A drone's water tank is filled from a bucket. Its opening needs a neck that takes a screw cap and a strainer. Heights are measured from the tank's outer face, square to it.

- Tank: HDPE, 3 mm wall, with a 109 mm hole in a flat face about 118 mm across. The joint must be watertight for good.
- Cap: 112 mm thread of 3 mm pitch. Closed, its skirt reaches down to 34.7 mm, and it presses a flat gasket, 101 to 109 mm in diameter, on the neck's end at 54 mm.
- Strainer basket: 98 mm across and 45 mm deep, under a rim 102 mm across and 0.8 mm thick. It must hang below the gasket and end above the tank's face.
- Knocks from buckets; sun and mild cleaner.

1,000 a year.

A joint that stays tight for good on an HDPE tank means welding, and that fixes the material: HDPE as well. The neck is injection moulded as a plain ring, and its outside thread is turned afterwards, so the mould needs no parts that unscrew.

A spigot, 108.6 mm across and 3 mm deep, centres the neck in the hole. A flange of 117 mm, 2.5 mm thick, gives the weld its face.

The bore is 103 mm. A ledge 2 mm wide, 4 mm below the end, carries the basket's rim, which stays clear of the gasket. The basket then ends at 50 − 45 = 5 mm above the tank's face.

The thread takes the top 15 mm, and a 5 mm relief below it gives the cutter its run-out. There the wall above the flange is thinnest, at 2.3 mm; below the relief it is about 4.5 mm, to stand knocks.

The model, in build123d:

```python
"""Filler neck."""

from build123d import *

TANK_WALL = 3
FILLER_HOLE = 109
NECK_D = 112
NECK_BORE = 103
NECK_H = 54
NECK_THREAD, NECK_RELIEF = 15, 5
LEDGE_Z, LEDGE_W = NECK_H - 4, 2  # the basket hangs on it, below the gasket's seat


def turned(profile, axis=Axis.Z):
    """A solid of revolution from (radius, place along the axis) points."""
    with BuildPart() as part:
        with BuildSketch(Plane.XZ):
            Polygon(*(profile if axis == Axis.Z else [(x, r) for r, x in profile]), align=None)
        revolve(axis=axis)
    return part.part


def neck_moulding():
    r, bore, spigot = NECK_D / 2, NECK_BORE / 2, FILLER_HOLE / 2 - 0.2
    return turned([(bore + 0.6, -TANK_WALL), (spigot - 0.3, -TANK_WALL), (spigot, 0), (r + 2.5, 0), (r + 2.5, 2.5), (r + 0.6, 2.5), (r + 0.1, NECK_H), (bore, NECK_H),
                   (bore - 0.1, LEDGE_Z), (bore - LEDGE_W, LEDGE_Z), (bore - LEDGE_W, LEDGE_Z - 1.5), (bore, LEDGE_Z - 3)])


r, end = NECK_D / 2, NECK_H - NECK_THREAD
with BuildPart() as neck:
    add(neck_moulding())
    add(turned([(r - 1, NECK_H), (r, NECK_H - 1), (r, end), (r - 2, end), (r - 2, end - NECK_RELIEF), (r + 2, end - NECK_RELIEF), (r + 2, NECK_H)]), mode=Mode.SUBTRACT)

result = neck.part
```
